Four posts that carry a lobby robot's upper body stand on this plate, which also holds electronics. In mm from the robot's centre, y to the back: the posts, 20 x 40 profile with two M5 end threads 20 apart across the robot, stand at x ±75, y -2 and 65. It rests on four pillars with 10 mm spigots at x ±110, y -40 and 110. Around it hangs a skirt with a 3.5 mm wall. At its hem, 1 mm above the plate's underside, it is 452 wide outside, from y -220 to 212; from there up it leans in, by about 0.65 mm per mm of height in front and 0.4 at the sides and back. Air must pass between them. A cable bundle rises between the posts. M4 units sit on patterns of 140 x 77 round (0, -100) and 50 x 100 round (158, 45), and a panel at (±46, 146). A circuit board needs standoffs on 80 x 150 round (-147, 22) and at (-187, 27.5). The worst load is 250 N forward, 907 above the plate. 300 a year.

The push makes 227 N m, and the pillars, 150 mm apart, answer with 1,513 N. At the rear posts, 45 mm from the pillars, the plate bends with 68 N m. Counting only a 100 mm strip on each side of the cable opening, less its screw holes, 4 mm of S235 sees 143 MPa against 235. At 3 mm the same strips would see 255 MPa, which leaves no margin.

So it is a flat 4 mm plate, laser-cut, drilled in a jig and zinc plated. Its outline follows the skirt's hem 9 mm inside the outer face. The sloping wall takes about 4 mm of that, measured level, and leans in by another 1 to 2 mm up to the plate's top, where an air gap of about 2.5 to 4 mm is left. The cable opening is 87 x 73 mm with 11.5 mm corners. M4 threads are cut straight into the plate, nearly six turns each, so the units need no nuts underneath. The board's five standoffs are pressed into 4.2 mm holes.

The part in CadQuery (millimetres):

```python
"""Deck. It carries the column, and closes the skirt from below but for an air gap."""

import math
import cadquery as cq

SIDES = (1, -1)  # left, right
DRAFT = 3  # of formed and moulded shells
CLEAR = {3: 3.4, 4: 4.5, 5: 5.5, 6: 6.6}
SPINE_Y = 50  # the body's seam, the neck and the shoulders lie in this plane
FLANK = 25
BODY = [(197, 235, -233, 220, 2.6, 2.1), (215, 226, -220, 212, 2.6, 2.1), (250, 212, -199, 200, 2.7, 2.1), (300, 196, -177, 186, 2.9, 2.2),
        (360, 182, -162, 173, 3.1, 2.3), (450, 167, -148, 160, 3.4, 2.4), (540, 157, -140, 152, 3.6, 2.5), (615, 152, -136, 149, 3.6, 2.5),
        (705, 148, -135, 147, 3.6, 2.5), (780, 146, -129, 146, 3.6, 2.5), (860, 146, -114, 145, 3.6, 2.5), (1000, 148, -79, 145, 3.6, 2.6),
        (1120, 152, -49, 144, 3.6, 2.8), (1205, 157, -28, 141, 3.6, 3), (1235, 156, -20, 136, 3.5, 3), (1255, 143, -10, 124, 3.2, 2.8),
        (1264, 115, 3, 106, 2.8, 2.5), (1267, 70, 19, 84, 2.3, 2.3), (1268, 24, 34, 66, 2, 2)]
PILLAR_SPIGOT = (10, 3)
PILLAR_AT = (220, 150, 0, 35)
DECK_T, DECK_IN, DECK_MOUTH = 4, 9, (87, 73, 11.5, 32)
DRIVER, DRIVER_AT = (150, 97, 31), (0, -100)
NAVIGATOR, NAVIGATOR_AT = (110, 70, 35), (158, 45)
POWER_BOARD = (160, 90)
POWER_AT = (-147, 22)
BOARD_IN = 5
CLINCH = (4.2, 12)
SERVICE_Y = 168
SERVICE_W = 120
SERVICE_FOOT = 32
POST_X = 75
POST_Y = (-2, 65)
POST_CELL = 20
DECK_THREAD = 4


def sin(a):
    return math.sin(math.radians(a))


def cos(a):
    return math.cos(math.radians(a))


def tan(a):
    return math.tan(math.radians(a))


def grid(dx, dy, x=0, y=0):
    """The four corners of a rectangle of holes."""
    return [(x + i * dx / 2, y + j * dy / 2) for j in (-1, 1) for i in (-1, 1)]


def both(points):
    """Points on the left and their twins on the right."""
    return [(s * p[0], *p[1:]) for p in points for s in SIDES]


def quarter(a, b, n, count, lean=0, foot=0):
    """Evenly spaced points from (a, 0) to (0, b) on an oval of fullness n (2 an ellipse, 6 nearly square).
    Its side leans in by the angle lean, and begins with a straight foot below y = 0."""
    fine = [(a + foot * tan(lean), -foot)] if foot else []
    for k in range(201):
        c, s = abs(cos(k * 0.45)), sin(k * 0.45)
        r = (c**n + s**n) ** (-1 / n)
        fine.append(((a - b * r * s * tan(lean)) * r * c, b * r * s))
    run = [0]
    for p, q in zip(fine, fine[1:]):
        run.append(run[-1] + math.dist(p, q))
    points = [fine[0]]
    for k in range(1, count):
        s = run[-1] * k / count
        i = sum(r <= s for r in run) - 1
        t = (s - run[i]) / (run[i + 1] - run[i])
        points.append(tuple(p + (q - p) * t for p, q in zip(fine[i], fine[i + 1])))
    return [*points, (0, b)]


def arch(a, b, n, count, past, flank=0):
    """Half an oval with draft, a wide and b high above its parting, flat up to flank and carried on to past below the parting."""
    q = quarter(a - flank * tan(DRAFT), b - flank, n, count, DRAFT, flank + past)
    return [(x, y + flank) for x, y in q + [(-x, y) for x, y in q[-2::-1]]]


def spots(at, points):
    return [(at[0] + x, at[1] + y) for x, y in points]


def turned(points):
    """Points turned a quarter to the left."""
    return [(-y, x) for x, y in points]


PILLARS = grid(*PILLAR_AT)


def box_screws(size):
    """A cased unit is screwed down by a flange at each end."""
    return grid(size[0] - 10, size[1] - 20)


def board_screws(size):
    return grid(size[0] - 2 * BOARD_IN, size[1] - 2 * BOARD_IN)


POWER_SCREWS = board_screws(POWER_BOARD) + [(5.5, POWER_BOARD[1] / 2 - BOARD_IN)]  # the fifth backs the row of plugs
POSTS = both([(POST_X, y) for y in POST_Y])
POST_SCREWS = [(x + s * POST_CELL / 2, y) for x, y in POSTS for s in SIDES]
SERVICE_FEET = both([(SERVICE_W / 2 - 14, SERVICE_Y - SERVICE_FOOT + 10)])
DECK_SCREWS = spots(DRIVER_AT, box_screws(DRIVER)) + spots(NAVIGATOR_AT, turned(box_screws(NAVIGATOR))) + SERVICE_FEET
POWER_POSTS = spots(POWER_AT, turned(POWER_SCREWS))

_, a, front, back, nf, nb = BODY[1]
fore = arch(a - DECK_IN, SPINE_Y - front - DECK_IN, nf, 8, 0, FLANK)
aft = arch(a - DECK_IN, back - SPINE_Y - DECK_IN, nb, 6, 0, FLANK)
rim = [(x, SPINE_Y + y) for x, y in aft] + [(-x, SPINE_Y - y) for x, y in fore[1:]]

outline = cq.Workplane("XY").moveTo(*rim[0])
for k in range(0, len(rim) - 2, 2):
    outline = outline.threePointArc(rim[k + 1], rim[k + 2])

mouth = (
    cq.Workplane("XY")
    .center(0, DECK_MOUTH[3])
    .rect(*DECK_MOUTH[:2])
    .extrude(DECK_T)
    .edges("|Z")
    .fillet(DECK_MOUTH[2])
)

deck = (
    outline.close()
    .extrude(DECK_T)
    .cut(mouth)
    .faces(">Z")
    .workplane(origin=(0, 0, DECK_T))
    .pushPoints(PILLARS)
    .hole(PILLAR_SPIGOT[0] + 0.2)
    .pushPoints(POST_SCREWS)
    .hole(CLEAR[5])
    .pushPoints(DECK_SCREWS)
    .hole(DECK_THREAD)
    .pushPoints(POWER_POSTS)
    .hole(CLINCH[0])
)

result = deck
```
